In our air regulator a diaphragm opens the valve by pushing a stem down through the seat. We need that stem, 8,000 a year.

Heights are from the seat plane, valve shut. The poppet below has a 4 mm reamed bore from 0 down to −8, and the stem must stay fixed in it. A 6 mm guide bore in the body runs from +20.3 to +26.5; no air may pass along it. Above, the diaphragm's rubber pad has a 2 mm relief hole and its face is at +30.8. The stem's tip must shut that hole, and uncover it when the diaphragm lifts.

The stroke is 3 mm down. The push is up to 56 N: 47 N from the return spring at full stroke and 9 N of seal drag. The stem must also carry outlet pressure from above the seat to the room under the poppet, taking it clear of the jet that crosses the seat. Air is oily, 0 to 80 °C.

I start from 6 mm bright brass bar, because the middle can stay as drawn and only the ends need turning. Brass C360 cuts cleanly and slides well in the guide.

The upper end is turned to 5.92 mm, 0.08 mm under the guide bore. Its O-ring groove is 3.4 mm across, so a 1.5 mm cord is squeezed from 1.5 to 1.3 mm, or 13%. The groove lies from +24 to +26 and stays inside the guide over the whole 3 mm stroke.

The flat tip is 4.8 mm across, well over the 2 mm relief hole, and stands at +31. That presses it 0.2 mm into the pad.

The lower end is 4.024 mm for a press fit. The shoulder above it takes the push, so the press fit only keeps the two together.

A 1.6 mm hole runs up from the bottom and meets a cross hole at +7.5, above the place where the seat's jet strikes the stem.

The part in CadQuery (millimetres):

```python
"""Valve stem."""

from math import radians, tan
import cadquery as cq

SEAT_Z = -12
DIAPHRAGM_Z = 19.5
RELIEF_PAD_Z = -0.7
STEM_TIP = DIAPHRAGM_Z + RELIEF_PAD_Z + 0.2 - SEAT_Z
STEM_HIGH = [(2.4, STEM_TIP), (2.96, STEM_TIP - 0.8), (2.96, 18), (3, 17)]
STEM_LOW = [(1.7, -7.5), (2.012, -6.9), (2.012, 0), (3, 0)]
STEM_GROOVE = (1.7, 24, 26)  # radius, from, to: its O-ring is squeezed 13% and greased
BALANCE_WAY = (1.6, -7.5, 16)  # diameter, start, depth: outlet pressure to the room under the poppet
BALANCE_CROSS = (1.6, 7.5)  # diameter, height: above the place where the seat's jet strikes the stem


def turned(profile):
    """Revolves a profile of (radius, height)."""
    return cq.Workplane("XZ").polyline(profile).close().revolve(360, (0, 0, 0), (0, 1, 0))


def solid(profile):
    """A profile closed along its axis."""
    return [(0, profile[0][1]), *profile, (0, profile[-1][1])]


stem = turned(solid(STEM_HIGH + STEM_LOW[::-1]))

r, z0, z1 = STEM_GROOVE
groove = cq.Workplane("XY", origin=(0, 0, z0)).circle(20).circle(r).extrude(z1 - z0)

d, start, depth = BALANCE_WAY
point = d / 2 / tan(radians(59))
balance_way = turned(
    [(0, start - 1), (d / 2, start - 1), (d / 2, start + depth), (0, start + depth + point)]
)

d, height = BALANCE_CROSS
balance_cross = cq.Workplane("YZ", origin=(-4, 0, height)).circle(d / 2).extrude(8)

result = stem.cut(groove).cut(balance_way).cut(balance_cross)
```
